- Carries a folded underwater arm of about 73 kg at exhibitions, indoors.
- Datum: the arm's vertical swing axis and the flat underside of its foot.
- Four M12 screws come down through the foot: two 135 mm behind the axis and 125 mm to either side, two 320 mm behind and 82 mm to either side. The front ones reach 24 mm below the foot, the rear ones 21 mm.
- The foot runs from 38 mm ahead of the axis to 425 mm behind it. Its rear corners are rounded at 25 mm about points 400 mm behind and 72 mm to either side. Its nose may overhang.
- The arm's weight lies ahead of the axis, so clamps hold this part to a fixed plinth. They need 35 mm of free rim at the sides and back.
- Two people must be able to carry it with ease. 60 a year.

Clamps and screws settle this part; the static load is small. I make it a round plate, 475 mm across, centred 243 mm behind the swing axis. The foot's rear corners then end almost 40 mm inside the rim, which leaves the clamps their 35.

It is 25 mm thick, so the 24 mm screws stay inside and nothing scratches the plinth. The M12 threads go right through and engage over 21 mm or more, ample in aluminium. A plain 9 mm hole also goes through the plate.

In 6061-T6 it weighs about 12 kg (π/4 x 47.5² x 2.5 cm x 2.7 g/cm³). Steel would weigh almost three times as much. The disc is routed from plate, its holes are tapped in a jig, and it is anodised.

The part in FreeCAD (millimetres):

```python
"""Display disc."""

import FreeCAD as App
import Part
from FreeCAD import Vector

LEFT, RIGHT = -1, 1
SIDES = (LEFT, RIGHT)
CLEARANCE = {6: 6.6, 8: 9, 10: 11, 12: 13.5}
DISC_D, DISC, DISC_CENTRE, DISC_HOLE = 475, 25, 243, (86, -121)
FRONT_MOUNTS, REAR_MOUNTS = ([(x, side * y) for side in SIDES] for x, y in ((135, 125), (320, 82)))


def holes(mouths, way, d, depth):
    return [Part.makeCylinder(d / 2, depth, mouth, way) for mouth in mouths]


def at_z(points, z):
    return [Vector(a, b, z) for a, b in points]


Z = Vector(0, 0, 1)

disc = Part.makeCylinder(DISC_D / 2, DISC, Vector(DISC_CENTRE, 0, -DISC))
disc = disc.cut(holes(at_z(FRONT_MOUNTS + REAR_MOUNTS, 0), -Z, 12, DISC))
disc = disc.cut(holes(at_z([DISC_HOLE], 0), -Z, CLEARANCE[8], DISC))

result = disc
Part.show(result)
```
